In a drone's rotor motor two 6003 bearings (17 by 35 by 10 mm) share an aluminium housing bore of 34.98 mm, with 10 mm between their facing sides. A part is needed that keeps their outer rings apart and passes the rotor's lift, up to 560 N, from the lower outer ring to the upper one. The outer rings' faces begin at about 31 mm across, inside which lie the seals, and a rotating sleeve, 21 mm across and 9.96 mm long, fills the middle between the inner rings. Being 0.04 mm shorter than the gap between the outer rings, it takes up the bearings' end play. Yearly need: 20,000.

Only the bearings' outer rings may be touched, so the part is a plain ring with a 31 mm bore. That keeps it off the seals and leaves 5 mm to the rotating sleeve. Outside it measures 34.9 mm, which slides into the housing with 0.04 mm a side and needs no press. It is turned to +0/−0.05 mm, since a ring 0.1 mm over size would not enter.

Its length of 10 mm is the size that matters most, since it sets the bearings' distance and must stay 0.04 mm over the sleeve's. It is held to ±0.01 mm, with the ends parallel within 0.01 mm; a general tolerance of ±0.1 mm would swallow the difference, and leave the bearings loose or squeeze them. Turning from tube in one chucking faces the end and finishes the outside together; the tube's own bore can stay as it is. The parted end is then faced to length in a soft collet.

The load is light: 560 N on 202 mm² is 2.8 MPa. Aluminium 6061 is therefore ample, weighs about 5 g and grows with heat much as the housing does. Tumbling takes off the burrs, which could otherwise hold a bearing askew.

The part in build123d (millimetres):

```python
"""Bearing spacer."""

from build123d import *

MAIN_BEARING = (17, 35, 10)
BEARING_Z = (2, 22)
PLANES = {"x": (Plane.YZ, 1), "y": (Plane.XZ, -1), "z": (Plane.XY, 1)}


def disc(d, at=((0, 0),)):
    with BuildSketch() as s:
        with Locations(*at):
            Circle(d / 2)
    return s.sketch


def pad(sketch, start, end, along="z", draft=0, mode=Mode.ADD):
    """Extrudes a sketch from start to end; with draft it narrows on the way."""
    plane, sign = PLANES[along]
    way = plane.z_dir * sign * (1 if end > start else -1)
    faces = [f if f.normal_at().dot(way) > 0 else -f for f in (plane.offset(sign * start) * sketch).faces()]
    return extrude(faces, abs(end - start), taper=draft, mode=mode)


def pocket(sketch, start, end, along="z", draft=0):
    return pad(sketch, start, end, along, draft, Mode.SUBTRACT)


def ring(bore, outside, length):
    with BuildPart() as p:
        pad(disc(outside), 0, length)
        pocket(disc(bore), 0, length)
    return p.part


SPACER = (31, 34.9, BEARING_Z[1] - BEARING_Z[0] - MAIN_BEARING[2])

result = ring(*SPACER)
```
